- Seats one end of a moulded plastic water tank's foot on a steel trailer frame and holds it down.
- Datum: the tank's centre, on the foot's centre line. The foot is 180 mm wide and ends at 450 mm. It has two M10 inserts in its underside at 190 mm, 55 mm each side of the line. The moulding's sizes scatter by 1%.
- The frame offers a flat steel top 40 mm wide, all along under the foot's centre line. The bolts come up from below, with 34 mm washers.
- The tank holds 7,430 N of water, shared by four such seats. Allow 3 g downward, and braking and cornering.
- Wet and salty.
- 1,200 a year.

One seat carries 7,430 / 4 x 3 = about 5,600 N. I spread it over a 5 mm S235 plate, 166 mm wide, welded to the frame. The plate overhangs the 40 mm support by 63 mm a side and sees about 35 MPa there.

The blank is laser-cut and folded in one piece. An upturned end and two side tabs, each 60 mm wide, rise 30 mm above the plate and fence the foot in. They stand 8 mm off it, since 1% of 450 mm is 4.5 mm.

The two bolt holes are 20 mm for M10, which leaves 5 mm all round for the inserts' scatter, and the 34 mm washers still cover them. The bolts do the holding; the lips are there to catch the foot if they work loose. The inside bend radius equals the plate's thickness. The shoe is coated with the frame.

The model, in FreeCAD:

```python
"""Tank shoe. Carries one end of a tank's foot and fences it in; two bolts hold the foot down."""

import FreeCAD as App
import Part
from FreeCAD import Vector

SIDES = -1, 1
PLATE = 5
FOOT_X = 450
FOOT_W = 180
SHOE_GAP, SHOE_LIP, SHOE_TAB_X, SHOE_HOLE = 8, 30, 360, 20  # gap and holes take 1% of the moulding's size
INSERT_X = 190
INSERT_Y = 55


def fillet_at(shape, radius, points):
    """Fillet the edges that have their middle at one of the points."""
    edges = [e for e in shape.Edges if any(e.CenterOfMass.isEqual(p, 1e-4) for p in points)]
    return shape.makeFillet(radius, edges)


# inner faces of the end lip and the side tabs, and their top
x, y, top = FOOT_X + SHOE_GAP, FOOT_W / 2 + SHOE_GAP, PLATE + SHOE_LIP

# base plate with the end lip
width = FOOT_W - 14
profile = [(1, 0), (x + PLATE, 0), (x + PLATE, top), (x, top), (x, PLATE), (1, PLATE), (1, 0)]
wire = Part.makePolygon([Vector(px, -width / 2, pz) for px, pz in profile])
base = Part.Face(wire).extrude(Vector(0, width, 0))
base = fillet_at(base, PLATE, [Vector(x, 0, PLATE)])
base = fillet_at(base, 2 * PLATE, [Vector(x + PLATE, 0, 0)])

# cross strap with a tab at each side
profile = [
    (-y - PLATE, top), (-y - PLATE, 0), (y + PLATE, 0), (y + PLATE, top),
    (y, top), (y, PLATE), (-y, PLATE), (-y, top), (-y - PLATE, top),
]
wire = Part.makePolygon([Vector(SHOE_TAB_X - 60 / 2, py, pz) for py, pz in profile])
tabs = Part.Face(wire).extrude(Vector(60, 0, 0))
tabs = fillet_at(tabs, PLATE, [Vector(SHOE_TAB_X, s * y, PLATE) for s in SIDES])
tabs = fillet_at(tabs, 2 * PLATE, [Vector(SHOE_TAB_X, s * (y + PLATE), 0) for s in SIDES])

holes = [Part.makeCylinder(SHOE_HOLE / 2, PLATE, Vector(INSERT_X, s * INSERT_Y, 0)) for s in SIDES]

result = base.fuse(tabs).cut(holes).removeSplitter()
Part.show(result)
```
